A pair of these forms one half of the toggle that holds a breaker's contacts closed. Each turns on an 8 mm pin at (0, 0), pushes an 8 mm pin at (66, 0), and holds the pressed 6 mm stud of a roller, 10 mm in diameter, at (32.4, 6.3), where a drive pin pushes from above to straighten the toggle; when the breaker trips, the links fold up against that same drive pin, 8 mm thick in this layer, which then lies at (53, 2.4) and must not stop them. While the contacts are closed, a sleeve on the main shaft, 15 mm in diameter, lies below the links in the same layer, at (47.1, -22), and they must clear it too. There is 3.5 mm of room for the thickness, a short circuit loads each link with 0.9 kN along the line of its pins, and 40,000 are needed a year.

A straight bar between the pins would hit the drive pin when the breaker trips. So the link bows to the other side, and a hollow of 5.7 mm radius at (52.5, 1) takes the 8 mm pin with room to spare. The bow can't go deeper: the link's lower edge, 14.1 mm below the line of the pins, clears the sleeve by 0.4 mm.

The bow costs strength. At the hollow 9.4 mm of depth is left, with its middle 9.4 mm off the line of thrust. In 3 mm sheet, 0.9 kN gives 32 MPa of compression and about 190 MPa of bending, some 225 MPa in all.

16MnCr5 carries that easily, and case-hardening gives the pin holes a wearing surface. Fine-blanking leaves clean edges in one stroke; the holes are ground after hardening. The stud's hole is 0.03 mm under size, for the press fit.

At 3 mm thick the link keeps half a millimetre of side room.

CAD program (CadQuery, mm):

```python
"""Upper link. The hollow between roller and knee passes the drive pin, so that the breaker trips free.
Drawn as it stands with the contacts closed: the spindle's hole is at the origin, and the line of the pins, which the brief lays along X, rises at 25 degrees to it."""

from math import acos, atan2, cos, degrees, dist, radians, sin
import cadquery as cq


def polar(centre, radius, angle):
    return centre[0] + radius * cos(radians(angle)), centre[1] + radius * sin(radians(angle))


def bearing(a, b):
    return degrees(atan2(b[1] - a[1], b[0] - a[0]))


def swung(point, centre, angle):
    return polar(centre, dist(centre, point), bearing(centre, point) + angle)


TIGHT = 0.03  # the hole for the roller's pressed stud is so much under the stud's size
SPINDLE = (-103, 79)
LINK_T = 3
UPPER_LINK = 66
TOGGLE_ANGLE = 25
KNEE = polar(SPINDLE, UPPER_LINK, TOGGLE_ANGLE)  # 5 degrees past centre
PIN_D = 8
STUD_D = 6
LINK_ROLLER = polar(SPINDLE, 33, TOGGLE_ANGLE + 11)


def lobes(plane, *circles):
    """A lever's outline: tangents from circle to circle (u, v, radius), anticlockwise. A negative radius is a hollow, 0 a corner."""
    normals = [
        bearing(a, b) - degrees(acos(max(-1, min(1, round((a[2] - b[2]) / dist(a[:2], b[:2]), 9)))))
        for a, b in zip(circles, circles[1:] + circles[:1])
    ]
    sketch = plane.moveTo(*polar(circles[0], circles[0][2], normals[-1]))
    for k, here in enumerate(circles):
        after, start, end = circles[(k + 1) % len(circles)], normals[k - 1], normals[k]
        sweep_angle = (end - start) % 360 if here[2] > 0 else -((start - end) % 360)
        leave = polar(here, here[2], end)
        arrive = polar(after, after[2], end)
        if here[2]:
            sketch = sketch.threePointArc(polar(here, here[2], start + sweep_angle / 2), leave)
        if dist(leave, arrive) > 1e-4:
            sketch = sketch.lineTo(*arrive)
    return sketch.close()


def along(a, b):
    return swung((SPINDLE[0] + a, SPINDLE[1] + b), SPINDLE, TOGGLE_ANGLE)


# drawn in the side view and brought to its own pivot
side_view = cq.Workplane("XY", origin=(-SPINDLE[0], -SPINDLE[1], 0))
outline = lobes(
    side_view,
    (*SPINDLE, 8),
    (*along(30, -6.1), 8),
    (*along(60, -6.1), 8),
    (*KNEE, 7.5),
    (*along(52.5, 1), -5.7),
    (*LINK_ROLLER, 6.5),
)
link = (
    outline
    .pushPoints([SPINDLE, KNEE]).circle(PIN_D / 2)
    .pushPoints([LINK_ROLLER]).circle((STUD_D - TIGHT) / 2)
    .extrude(LINK_T)
)

result = link
```
